Staff change a robot's lead battery through an opening at the back of its lower body. This part closes that opening.

Datum: the base board's top at the body's middle.

- Opening: 185 mm wide, open at the board, its upper edge 143.5 mm up with 10.5 mm corners.
- The outside must continue the body, whose rounded-oblong outline measures 244 × 198 mm at the board, 242 × 196 at 33 mm, 234 × 186 at 66, 222 × 172 at 99, 206 × 152 at 132 and 188 × 130 at 165. Round its foot runs an upright rim from 1 to 6 mm up, 0.8 mm outside the outline at the board.
- M3 threads at 86 mm to each side: 35 mm up on a seat 73 mm behind the middle, and 105 mm up on a seat 55 mm behind.
- Gas from the battery must be able to escape. The battery's top is 105 mm up; above it the body is open inside, as far as eight slots of 44 × 3 mm at the back of the shoulders, centred 593 mm up.
- No screw head may stand proud. Indoor use; two a year.

The lid has to vanish into a doubly curved body, so it follows the same surface and is sintered in PA12 and painted like its surroundings. The wall is 2.2 mm. It is 184 mm wide, for a gap of 0.5 mm each side, and its lower edge stays 0.5 mm off the board. The rim of the body's foot runs on across the lid from 1 to 6 mm above the board, 0.8 mm outside the outline at the board. The skin swells a little above the board, so the rim stands about 0.7 mm proud at its lower edge and 0.4 mm at its upper edge; on a plain lid it would break off at both sides with a step of that size.

The screw seats lie well inside the skin. At each one the lid has a solid pad that reaches in to the seat, with 3 mm left under the screw head and a 6.5 mm well above it. The heads end up below the surface, and tightening presses on solid material and does not bend the skin.

For the gas there are eight slots of 44 × 3 mm, about 1,000 mm² in all, centred 85 mm up. They are long and low so that a finger cannot get in. They end 100 mm up, below the battery's top, and hydrogen is lighter than air: it rises past them and leaves by the slots at the shoulders, while these let fresh air in. Both sets must stay open.

CAD program (build123d, mm):

```python
"""Rear hatch. Heights count from the floor: the base board's top, the brief's datum, is at z = 75. The back is +y."""

import math
from build123d import *

BASE_Z, BASE_T = 60, 15
DECK_Z = BASE_Z + BASE_T
WALL, SHELL_PLAY, FULLNESS = 2.2, 0.5, 3.1
BELT_Z = 240
HIP_ROWS = [(DECK_Z, 122, 99), (108, 121, 98), (141, 117, 93), (174, 111, 86), (207, 103, 76), (BELT_Z, 94, 65)]
HIP_RIM, HIP_RIM_Z = 0.8, (DECK_Z + 1, DECK_Z + 6)
HATCH, HATCH_LUGS = (184, 0, 218), [(86, 110, 73), (86, 180, 55)]
VENT, VENT_GRID = (44, 3), (56, 9, 2, 4)
CLEAR = {2.2: 2.4, 2.5: 2.8, 3: 3.4, 3.5: 4, 4: 4.5, 5: 5.5}  # clearance holes by screw
CUT = Mode.SUBTRACT
BACK = Plane((0, 0, 0), x_dir=(-1, 0, 0), z_dir=(0, 1, 0))


def block(x, y, z, mode=Mode.ADD):
    """A box between three pairs of coordinates."""
    with Locations((sum(x) / 2, sum(y) / 2, sum(z) / 2)):
        Box(*(abs(b - a) for a, b in (x, y, z)), mode=mode)


def rounds(points, d, z, mode=Mode.ADD, on=Plane.XY):
    """Bosses or holes of diameter d at points of a plane, between two heights."""
    with Locations(*[on.location * Pos(x, y, sum(z) / 2) for x, y in points]):
        Cylinder(d / 2, abs(z[1] - z[0]), mode=mode)


def span(width, middle=0):
    return middle - width / 2, middle + width / 2


def section(z, a, b):
    """The body's outline at height z, between an ellipse and a rectangle."""
    turns = [2 * math.pi * k / 32 for k in range(32)]
    fulls = [(abs(math.sin(t)) ** FULLNESS + abs(math.cos(t)) ** FULLNESS) ** (-1 / FULLNESS) for t in turns]
    points = [Vector(-a * f * math.sin(t), b * f * math.cos(t), z) for t, f in zip(turns, fulls)]
    return Wire([Edge.make_spline(points, periodic=True, parameters=list(range(33)))])


def slab(row, inset, z):
    """An upright plug of a row's outline, between two heights."""
    return Solid.extrude(Face(section(z[0], row[1] - inset, row[2] - inset)), (0, 0, z[1] - z[0]))


def skin(rows, inset=0.0):
    """The solid through rows; with an inset, the room inside it, which runs past both ends."""
    if inset:
        rows = [(z, a - inset, b - inset) for z, a, b in rows]
        for end, next_in in ((0, 1), (-1, -2)):
            rows[end] = tuple(p + (p - q) / abs(rows[end][0] - rows[next_in][0]) for p, q in zip(rows[end], rows[next_in]))
    return Solid.make_loft([section(*row) for row in rows])


def hatch_outline(opening, gap):
    width, low, high = opening
    with BuildSketch() as outline:
        with Locations((0, (low + high) / 2)):
            RectangleRounded(width + 2 * gap, high - low + 2 * gap, 10 + gap)
    return outline.sketch


def hatch(rows, opening, seats):
    """A piece of a shell's back, with four pads for its screws."""
    with BuildPart() as room:
        add(skin(rows, WALL))
        for x, z, seat in seats:
            for s in (-1, 1):
                block(span(10, s * x), (seat, 120), span(10, z), CUT)
    with BuildPart() as lid:
        add(skin(rows))
        for x, z, seat in seats:
            rounds([(-x, z), (x, z)], 6.5, (seat + 3, 120), CUT, BACK)
            rounds([(-x, z), (x, z)], CLEAR[3], (seat, seat + 3), CUT, BACK)
        add(room.part, mode=CUT)
        extrude(BACK * hatch_outline(opening, 0), 120, mode=Mode.INTERSECT)
    return lid.part


with BuildPart() as rim:  # carries on the rim of the body's foot; rooted in the middle of the wall
    add(slab(HIP_ROWS[0], -HIP_RIM, HIP_RIM_Z))
    add(skin(HIP_ROWS, WALL / 2), mode=CUT)
    extrude(BACK * hatch_outline(HATCH, 0), 120, mode=Mode.INTERSECT)

with BuildPart() as lid:
    add(hatch(HIP_ROWS, HATCH, HATCH_LUGS))
    add(rim.part)
    block(span(2 * HATCH[0]), (0, 120), (0, DECK_Z + SHELL_PLAY), CUT)
    with BuildSketch(BACK):  # the battery's vents
        with Locations((0, 160)), GridLocations(*VENT_GRID):
            SlotOverall(*VENT)
    extrude(amount=120, mode=CUT)

result = lid.part
```
